Under the side covers of a robot's wrist, rows of spur gears pass power along. Some gears only link their neighbours, and each of these needs a shaft: three per robot, 450 a year.

Take the joint between wrist housing and cover as zero, positive into the cover.

- Two ball bearings, 25 × 52 × 15, carry the shaft: one in the housing from −15 to 0, one in the cover from 48 to 63.
- The gear is 20 wide with a 30 bore, and must run from 22 to 42. It turns with the shaft.

The gear meshes on opposite sides, with 2,360 N at each mesh at peak, both pushing the same way, so the shaft bears 4,720 N across. The load reverses. Speeds stay in the hundreds of rpm, in grease. The cover goes on last, over the fitted shaft.

An idler takes torque in at one mesh and gives it out at the other, so none passes into the shaft. The gear can simply be pressed on: the seat is 30.04 for a bore of 30, with no key.

A collar, 36 across and 6 wide, ends at 22 and sets the gear's place. The gear is pressed on from the cover's end until it meets the collar. Beyond the gear the seat carries on to 48, where its end is the shoulder for the cover's bearing. On the other side a length 31 across spans from the housing's bearing to the collar.

Bending is light. The gear's middle is 39.5 and 23.5 from the bearings: 4,720 × 39.5 × 23.5 / 63 = 69,500 N mm, or 26 N/mm² in a 30 mm shaft. Plain C45 is enough, unhardened, since nothing rubs on it.

It is turned from bar, 78 long. The two journals and the gear's seat are ground in one holding, so the gear runs true to its bearings.

CAD program (CadQuery, mm):

```python
"""Idler shaft. z runs along it, into the cover; the joint between housing and cover, the brief's zero, lies at z = 126."""

import cadquery as cq

LEAD_IN = 1
TIGHT = 0.02  # on the radius of a pressed seat
JOURNAL = 0.005  # on the radius of a k5 bearing seat
BEARING_6205 = (25, 52, 15)
WRIST_FACE = 126
COVER_ROOF = 172
TRAIN_Y = 148
COVER_BEARING_Y = COVER_ROOF + 2
IDLER_SEAT_R = 15
IDLER_COLLAR_R = 18
SHOULDER_R = 15.5

JOURNAL_R, COVER_BEARING_END = BEARING_6205[0] / 2 + JOURNAL, COVER_BEARING_Y + BEARING_6205[2]
IDLER_SHAFT = [
    (0, WRIST_FACE - BEARING_6205[2]),
    (JOURNAL_R - LEAD_IN, WRIST_FACE - BEARING_6205[2]),
    (JOURNAL_R, WRIST_FACE - BEARING_6205[2] + LEAD_IN),
    (JOURNAL_R, WRIST_FACE),
    (SHOULDER_R, WRIST_FACE),
    (SHOULDER_R, TRAIN_Y - 6),
    (IDLER_COLLAR_R - 0.5, TRAIN_Y - 6),
    (IDLER_COLLAR_R, TRAIN_Y - 6 + 0.5),
    (IDLER_COLLAR_R, TRAIN_Y),
    (IDLER_SEAT_R + TIGHT, TRAIN_Y),
    (IDLER_SEAT_R + TIGHT, COVER_BEARING_Y - 0.5),
    (IDLER_SEAT_R + TIGHT - 0.5, COVER_BEARING_Y),
    (JOURNAL_R, COVER_BEARING_Y),
    (JOURNAL_R, COVER_BEARING_END - LEAD_IN),
    (JOURNAL_R - LEAD_IN, COVER_BEARING_END),
    (0, COVER_BEARING_END),
]

result = cq.Workplane("XZ").polyline(IDLER_SHAFT).close().revolve(360, (0, 0, 0), (0, 1, 0))
```
